The cable cover on a robot's forearm reaches round the wrist pivot and has to keep coolant out. Required is the seal under its rim. Datum: the pivot axis.
- Rim outline: a 46.5 mm arc round the pivot, running tangentially into two 8 mm corners centred 192 mm behind it and 38 mm above and below.
- Five M3 screws: 193 mm behind at ±39.5 mm, 77 mm behind at ±40 mm, and 40 mm ahead on the centre line.
- Round each screw the cover has a foot 5.5 mm across and 1 mm high that stands on the casting.
- A 1 mm plastic sheet lies on the same face and starts 192 mm behind the pivot; from 184 to 89 mm behind, it reaches 41 mm above and below. The seal must not ride on it.
- Oil mist and splashes. 400 a year.

With five screws round an outline some 246 mm long, the plastic rim is free to lift between them, so the seal has to be soft. I take closed-cell nitrile sponge, 1.5 mm thick, which the feet let down to 1 mm.

The strip is 4 mm wide. At the rear the outline ends 200 mm behind the pivot, so the strip's inner edge lies at 196 mm and leaves 4 mm to the plastic sheet. The long sides are tighter: there the strip's inner edge runs 42 mm above and below the pivot and the sheet ends at 41 mm. That leaves 1 mm, so the strip has to be laid straight between the screws.

The screws stand only about 6 mm inside the edge. There the strip grows into pads of 6 mm radius with 5.5 mm holes, which closes the way round the inner side of each foot.

A steel-rule die cuts the whole ring at once, so there is no glued joint to leak.

The model, in CadQuery:

```python
"""Fork cable gasket. The pivot axis stands at x = 425, y = 0; x runs forward, y up, and the casting's face is z = 0.

The foam has its free thickness, so it reaches 0.25 mm into the casting and into the cover.
"""

import math
import cadquery as cq

FOREARM = 425
GASKET = 1
FOAM = 1.5  # the gaskets' sheet, squeezed by a third to GASKET
HEAD = {3: 5.5, 4: 7, 5: 8.5, 6: 10, 8: 13, 10: 16}
FORK_COVER = [(233, -38, 8), (FOREARM, 0, 46.5), (233, 38, 8)]
FORK_COVER_SPOTS = [(x, z) for x in (232, 362) for z in (-39.5, 39.5)]


def outline(plane, corners, inset=0.0):
    """A closed wire on the workplane, of arcs round the corners (x, y, radius; negative where hollow) and the tangents between them."""
    corners = [(x, y, r - inset) for x, y, r in corners]
    normals = [math.atan2(b[1] - a[1], b[0] - a[0]) - math.acos((a[2] - b[2]) / math.dist(a[:2], b[:2])) for a, b in zip(corners, corners[1:] + corners[:1])]
    rim = lambda c, angle: (c[0] + c[2] * math.cos(angle), c[1] + c[2] * math.sin(angle))
    wire = plane.moveTo(*rim(corners[0], normals[-1]))
    for k, corner in enumerate(corners):
        start, end = normals[k - 1], normals[k]
        sweep = (end - start) % math.tau - (math.tau if corner[2] < 0 else 0)
        wire = wire.threePointArc(rim(corner, start + sweep / 2), rim(corner, end))
        if k < len(corners) - 1:
            wire = wire.lineTo(*rim(corners[k + 1], end))
    return wire.close()


corners = FORK_COVER
width = 4
spots = [*FORK_COVER_SPOTS[:2], (348, -40), (348, 40), (FOREARM + 40, 0)]
d = 3

sheet = cq.Workplane("XY", origin=(0, 0, (GASKET - FOAM) / 2))
pads = sheet.pushPoints(spots).circle(d + 3).extrude(FOAM)
holes = sheet.pushPoints(spots).circle(HEAD[d] / 2).extrude(FOAM)
opening = outline(sheet, corners, width).extrude(FOAM).cut(pads)

result = outline(sheet, corners).extrude(FOAM).cut(opening).cut(holes)
```
